Each of a robot vacuum's two side brushes has a sliding arm, and this part is the upright housing over its motor. It stands on the arm's flat deck. Taking the brush's axis and the deck as datum, the motor stands 15.5 mm behind the axis, 24.4 mm in diameter and 22 mm high with its terminals, and two leads leave it to the rear. The deck has a 2.4 mm hole 36 mm behind the axis and, to locate the tower's front end, a round lip 1.5 mm high, of 12.85 mm outside radius about a point 1.7 mm ahead of the axis. The tower has to reach nearly to the robot's top face, 49 mm above the deck. It passes through a slot in a cover whose face lies at 46 mm; the slot is 30.7 mm wide and ends 59.7 mm behind the axis. Below the face, from the deck up to 38 mm, a notch in the slot's end wall lets both leads through on one side of the arm's middle, and on the opposite side for the other arm. Above that face there is room back to 74.8 mm. The arm slides 15 mm rearward when furniture pushes it, with up to 27 N, and the slot should not gape when it is out. The yearly need is 60,000.

When the arm is out, 16 mm of open slot lies behind the tower. A separate shutter would need its own guides, so I let the roof run on 15 mm past the back wall as a visor about 2 mm thick. It covers the slot to within about 1 mm of its end and passes over the cover as the arm goes in.

The tower is 29.6 mm wide with round ends and rises 48 mm, which leaves its roof 1 mm below the top face. Walls of 1.8 mm clear the motor by more than 0.5 mm and take knocks in PC-ABS. It is moulded with its mouth at the deck; a slide forms the back under the visor.

A 4.2 mm post inside, over the deck's hole, takes one tapping screw from below, so none shows. The deck's lip fits inside the front wall with about 0.1 mm to spare and keeps the tower from turning about the screw. The back has a notch on either side of the post: both leads leave through the one that faces the notch in the cover, and the other serves the opposite arm. The shape is symmetrical, so one mould serves both arms.

The part in CadQuery (millimetres):

```python
"""Arm tower. Its roof runs on as a visor, which shuts the slot in the top face and slides on the top cover, so that the arm cannot cock.

The origin lies on the brush's axis, level with the robot's top face; x points outward along the arm and z down, so the deck is at z = 49.
"""

import math
import cadquery as cq

THIN = 1.8  # the smaller mouldings
DRAFT = 0.6
COVE_S = 0.9
BOSS_S = 4.4
PILOT_S = 1.7
ARM_TRAVEL = 15
ARM_DECK = 49
TOWER_R, TOWER_BACK, TOWER_TIP, TOWER_TOP, TOWER_SCREW = 14.8, -44, 16.5, 1, -36
PANEL_T = 3
SIDES = (1, -1)


def prism(x0, x1, r, z0, z1):
    """A round-ended extrusion from z0 to z1 that narrows by its draft."""
    slim = 2 * abs(z1 - z0) * math.tan(math.radians(DRAFT))
    return (
        cq.Workplane("XY", origin=((x0 + x1) / 2, 0, z0))
        .slot2D(x1 - x0, 2 * r)
        .workplane(offset=z1 - z0)
        .slot2D(x1 - x0 - slim, 2 * r - slim)
        .loft(ruled=True)
    )


def tower_notch(side):
    """For the motor's leads."""
    z0, z1 = ARM_DECK + 1, 13
    slim = 2 * (z0 - z1) * math.tan(math.radians(DRAFT))
    return (
        cq.Workplane("XY", origin=(TOWER_BACK + 3, side * 6.5, z0))
        .rect(8, 6)
        .workplane(offset=z1 - z0)
        .rect(8 - slim, 6 - slim)
        .loft(ruled=True)
    )


def under_visor():
    """Behind the tower and below its roof."""
    root, end = TOWER_BACK + 13, TOWER_BACK - 3 * ARM_TRAVEL
    room = (
        cq.Workplane("XZ")
        .polyline([
            (root, PANEL_T),
            (end, PANEL_T - (root - end) * math.tan(math.radians(DRAFT))),
            (end, ARM_DECK + 1),
            (root, ARM_DECK + 1),
        ])
        .close()
        .extrude(2 * TOWER_R, both=True)
    )
    return room.cut(prism(TOWER_BACK, TOWER_TIP, TOWER_R + 0.5, ARM_DECK + 2, 0))


hollow = (
    prism(TOWER_BACK + THIN, TOWER_TIP - THIN, TOWER_R - THIN, ARM_DECK + 1, TOWER_TOP + THIN)
    .faces("<Z").edges().fillet(COVE_S)
)

boss_r, boss_long = (BOSS_S - 0.2) / 2, ARM_DECK - TOWER_TOP - 1
boss = cq.Workplane(obj=cq.Solid.makeCone(
    boss_r,
    boss_r + boss_long * math.tan(math.radians(0.5)),
    boss_long,
    cq.Vector(TOWER_SCREW, 0, ARM_DECK),
    cq.Vector(0, 0, -1),
))

# A cored hole for a screw, with its lead-in at the deck
pilot = (
    cq.Workplane("XZ", origin=(TOWER_SCREW, 0, 0))
    .polyline([
        (0, ARM_DECK),
        (PILOT_S / 2 + 0.3, ARM_DECK),
        (PILOT_S / 2, ARM_DECK - 0.4),
        (PILOT_S / 2, ARM_DECK - 9),
        (0, ARM_DECK - 9),
    ])
    .close()
    .revolve(360, (0, 0, 0), (0, 1, 0))
)

tower = (
    prism(TOWER_BACK - ARM_TRAVEL, TOWER_TIP, TOWER_R, ARM_DECK, TOWER_TOP)
    .faces("<Z").edges().fillet(1)
    .cut(under_visor())
    .cut(hollow)
    .union(boss)
    .cut(pilot)
)
for s in SIDES:
    tower = tower.cut(tower_notch(s))

result = tower
```
